- Job: lower deck of a six-rotor drone; joins six rotor arms to the landing gear and distributes battery power.
- Datum: centre, y to the nose. Arms point to 0, 60, 120, 180, 240 and 300 degrees from +x.
- Each arm stands on the deck with two M2.5 threads, 103 mm out and 10.5 mm either side of its axis.
- Landing gear hangs below on M3 screws at (±35, ±52), (±46, ±52) and (±14, ±42), driven from below with the space above closed.
- Battery leads are soldered at (0, -33) and (0, -52), controller leads 85 mm out, 4.6 mm either side of each arm axis.
- Two 4.2 mm battery leads, side by side along y, must be held at (-10, 65).
- Current: 60 A lasting, 90 A for moments.
- Landing: 25 N up on each of four legs, 75 mm outside the midpoint of its two screws.
- Outdoors; 3,000 a year.

One piece has to carry both bending and current, so I use 1.6 mm FR4 board with copper on both faces, routed to shape. Plus runs on the upper face and minus on the lower. A steel arm screw, with 0.1 mm of room round it in its hole, would join the two faces and short the battery, so both are etched bare round each hole, 6.5 mm across at the arm screws and 8.3 mm at the gear nuts, which is 1 mm beyond head and nut. The copper also ends 1 mm short of every routed edge.

All leads are soldered on the upper face: battery plus at (0, -33) and minus at (0, -52), controller plus on the anticlockwise side of each arm axis, seen from above, and minus on the other. Each minus pad stands 1 mm clear of the plus copper and is joined to the lower face by 0.5 mm plated holes, one for each 2 A: thirty for the battery's 60 A and five for a controller's 10 A. The model leaves out the copper and these small holes.

The outline is a 148 mm disc with six lobes reaching 110 mm from the centre, which leaves 7 mm beyond the outer arm screws. Fillets of 20 mm ease each lobe into the disc.

A leg brings 25 × 75 = 1,900 N·mm. Over a strip about 30 mm wide that is 150 MPa, against about 345 for the laminate.

The twelve gear holes are 4.2 mm, for M3 nuts pressed in from above, so the screws can be driven with the space above closed. Arm holes are 2.7 mm.

Five pairs of curved slots, 8 and 5 mm wide, save about 7 g. The sixth place, at the tail, stays whole because the battery current enters there. The 9 mm band between the slots holds the forward (±14, 42) gear screws. Two slits, 1.6 x 4 mm and 10 mm apart, take a cable tie round the battery leads.

The model, in build123d:

```python
"""Bottom plate."""

import math
from build123d import *

ARMS = 6
PLATE_T = 1.6  # with copper, not modelled: plus on the upper face, minus on the lower, 1 mm back from every edge
PLATE_CORE_R = 74
LOBE_R = 110
LOBE_TIP_W, LOBE_ROOT_W = 31, 38
NOTCH_FILLET = 20
FRAME_HOLE_D = 2.7  # both faces bare of copper 6.5 across
OUTER_SCREWS = [(103, 10.5), (103, -10.5)]
OUTER_SLOT, INNER_SLOT = (53, 8, 36), (37.5, 5, 36)  # curved slots of the bottom plate: radius, width, degrees
NUT_HOLE_D = 4.2  # both faces bare of copper 8.3 across
MAIN_D = 4.2
MAIN_TIE_AT, MAIN_TIE_SLIT = (-10, 65), (1.6, 4)  # a tie through two slits holds the two battery leads, each MAIN_D thick, on the plate


def lobed_outline():
    with BuildSketch() as plate:
        Circle(PLATE_CORE_R)
        with PolarLocations(0, ARMS):
            Polygon((60, -LOBE_ROOT_W / 2), (LOBE_R, -LOBE_TIP_W / 2), (LOBE_R, LOBE_TIP_W / 2), (60, LOBE_ROOT_W / 2), align=None)
        fillet([v for v in plate.vertices() if math.hypot(v.X, v.Y) < PLATE_CORE_R + 1], NOTCH_FILLET)
        fillet([v for v in plate.vertices() if math.hypot(v.X, v.Y) > LOBE_R], 1.5)
    return plate.sketch


LEG_Y = 52
LEG_SCREWS, HANGER_SCREW = {"Inner": (35, 20), "Outer": (46, 25)}, (14, 12)  # x and length of the M3 screws, which go in from below
HANGER_Y = 42
GEAR_SCREWS = [(sx * x, sy * y) for sy in (-1, 1) for sx in (-1, 1) for x, y in (*[(x, LEG_Y) for x, _ in LEG_SCREWS.values()], (HANGER_SCREW[0], HANGER_Y))]

with BuildPart() as plate:
    with BuildSketch():
        add(lobed_outline())
        for radius, width, span in (OUTER_SLOT, INNER_SLOT):
            for middle in (-30, 30, 90, 150, 210):  # the tail keeps its copper for the battery pads
                SlotArc(Edge.make_circle(radius, start_angle=middle - span / 2, end_angle=middle + span / 2), width, mode=Mode.SUBTRACT)
        with PolarLocations(0, ARMS), Locations(*OUTER_SCREWS):
            Circle(FRAME_HOLE_D / 2, mode=Mode.SUBTRACT)
        with Locations(*GEAR_SCREWS):
            Circle(NUT_HOLE_D / 2, mode=Mode.SUBTRACT)
        with Locations(MAIN_TIE_AT), GridLocations(2 * MAIN_D + MAIN_TIE_SLIT[0], 0, 2, 1):
            SlotOverall(MAIN_TIE_SLIT[1], MAIN_TIE_SLIT[0], rotation=90, mode=Mode.SUBTRACT)
    extrude(amount=PLATE_T)

result = plate.part
```
